The main cable of a robot arm loops across the elbow joint and has to be anchored on the forearm side, under the housing.

Datum: the rear one of two M6 threads in a vertical machined face. x forward, y from the face into the housing, toward its far side, z up.
- Second thread at x +43, z −6.
- The cable is in 28 mm conduit. At the anchor its centre is at x 70, y 60, z −36, and it runs level, heading 0.6 backward for every 0.8 along y.
- The support comes from below the cable.
- The elbow's reducer, 189 mm across, stands 22 mm out of the same face, with its centre at x −140, z −28. A stop buffer, 28 mm across and 22 mm high, stands beside it at x −37, z 20.
- A stop lug on the lower arm sweeps past 8 mm in front of the face, between 100 and 122 mm from the reducer's centre.
- The swinging loop may tug with 100 N in any direction.
- The part is exposed to dust, wiping and passing cartons.
- Build rate: 1,000 a year, one per arm.

The anchor point lies 60 mm behind the mounting face, under the housing, so the part is a bracket with a floor under the cable. I make it from one 4 mm S355 sheet, laser-cut, bent twice, tumbled and painted.

An upright plate takes the two M6 screws. From its lower edge a sloping flange runs along y under the housing, and the level floor folds forward from that. The fold at the upright plate is about 45 mm long. A 100 N tug at 62 mm gives 6,200 / (45 × 4² / 6) = 52 MPa of bending there. The cable also lies 75 mm to one side of the fold's middle, so the same tug twists the flange: 3 × 7,500 / (45 × 4²) = 31 MPa of shear. Together that makes √(52² + 3 × 31²) = 75 MPa, low enough for a load that repeats with every swing.

Two 7 mm holes, 26 mm apart, take the cable tie. They lie on a line square to the cable's slanting direction, so the tie pulls straight across the conduit. The floor's free corners are rounded by 6 mm.

The part in OpenSCAD (millimetres):

```openscad
// Elbow tray. The brief's datum lies at (140, -70, 28) here; the axes point the same way.

$fn = 96;
eps = 0.01;

CLEAR_M6 = 6.6;
J3_CASE_Y = -70;
TRAY_SCREWS = [[183, 22], [140, 28]];

TRAY_SHEET = 4;
TRAY_FLOOR = -31;
TRAY_TOP = 52;
TRAY_TIE = [210, -10];

near = J3_CASE_Y - TRAY_SHEET;
far = 70;
low = [127, -63];           // x, z of the ramp's lower edge
knee = [158, TRAY_FLOOR];   // x, z of the bend from ramp to floor

// Bends have an inner radius of one thickness.
slope = atan2(knee[1] - low[1], knee[0] - low[0]);
ramp = norm(knee - low);
depth = far - near;
floor_start = 24;                            // from the near face to the floor's bend
ramp_back = 2 * TRAY_SHEET;                  // set-back of the 90 degree bend
floor_back = TRAY_SHEET * tan(slope / 2);    // set-back of the bend at the knee

function unit(v) = v / norm(v);
function polar(r, a) = r * [cos(a), sin(a)];
function arc(r, from, to) =
    let (n = ceil($fn * abs(to - from) / 360))
    [for (i = [0:n]) polar(r, from + (to - from) * i / n)];

function rounded(a, b, c, r) =
    let (u = unit(a - b), v = unit(c - b),
         half = acos(u * v) / 2,
         centre = b + unit(u + v) * r / sin(half),
         first = b + u * r / tan(half) - centre,
         from = atan2(first[1], first[0]),
         turn = -sign(cross(u, v)) * (180 - 2 * half))
    [for (p = arc(r, from, from + turn)) centre + p];

// A polygon in which a third number rounds that corner.
module outline(corners) {
    n = len(corners);
    xy = [for (c = corners) [c[0], c[1]]];
    polygon([for (i = [0:n - 1])
        each len(corners[i]) == 3
            ? rounded(xy[(i + n - 1) % n], xy[i], xy[(i + 1) % n], corners[i][2])
            : [xy[i]]]);
}

// Section of a bend about the origin, running on by eps into the flats at both ends.
module bend(from, to) {
    before = -polar(eps, from + 90);
    after = polar(eps, to + 90);
    inner = TRAY_SHEET;
    outer = 2 * TRAY_SHEET;
    polygon(concat(
        [polar(outer, from) + before],
        arc(outer, from, to),
        [polar(outer, to) + after, polar(inner, to) + after],
        arc(inner, to, from),
        [polar(inner, from) + before]));
}

module side_panel() {
    t = TRAY_SHEET;
    translate([0, near + t, 0]) rotate([90, 0, 0]) linear_extrude(t)
        difference() {
            outline([[87, -68, 4], low, knee, [195, 11], [227, 15, 4], [242, TRAY_TOP, 3],
                     [132, TRAY_TOP, 4], [120, 26, 8], [101, 22, 4]]);
            // bend and its reliefs
            translate(low) rotate(slope) {
                translate([-3 * t, -t]) square([ramp + 6 * t, t + ramp_back]);
                for (x = [-3 * t, ramp])
                    translate([x, -t]) square([3 * t, ramp_back + 2 * t]);
            }
            for (place = TRAY_SCREWS)
                translate(place) circle(d = CLEAR_M6);
        }
}

module ramp_panel() {
    t = TRAY_SHEET;
    translate([low[0], near, low[1]]) rotate([0, -slope, 0]) {
        translate([0, ramp_back, ramp_back]) rotate([90, 0, 90])
            linear_extrude(ramp) bend(180, 270);
        linear_extrude(t)
            difference() {
                outline([[0, ramp_back], [ramp, ramp_back], [ramp, depth], [0, depth, 4]]);
                // bend and its relief
                translate([ramp - floor_back, floor_start - t])
                    square([floor_back + t, depth]);
                translate([ramp - floor_back - t, floor_start - 3 * t])
                    square([floor_back + 2 * t, 3 * t]);
            }
    }
}

module floor_panel() {
    translate([knee[0] + floor_back, far, TRAY_FLOOR - TRAY_SHEET]) rotate([90, 0, 0])
        linear_extrude(depth - floor_start) bend(90, 90 + slope);
    translate([0, 0, TRAY_FLOOR]) linear_extrude(TRAY_SHEET)
        difference() {
            outline([[knee[0], near + floor_start], [238, near + 30, 6], [238, far, 6], [knee[0], far]]);
            translate([knee[0] - floor_back, near]) square([2 * floor_back, depth + 1]);
            for (a = [37, 217])
                translate(TRAY_TIE + polar(26 / 2, a)) circle(d = 7);
        }
}

union() {
    side_panel();
    ramp_panel();
    floor_panel();
}
```
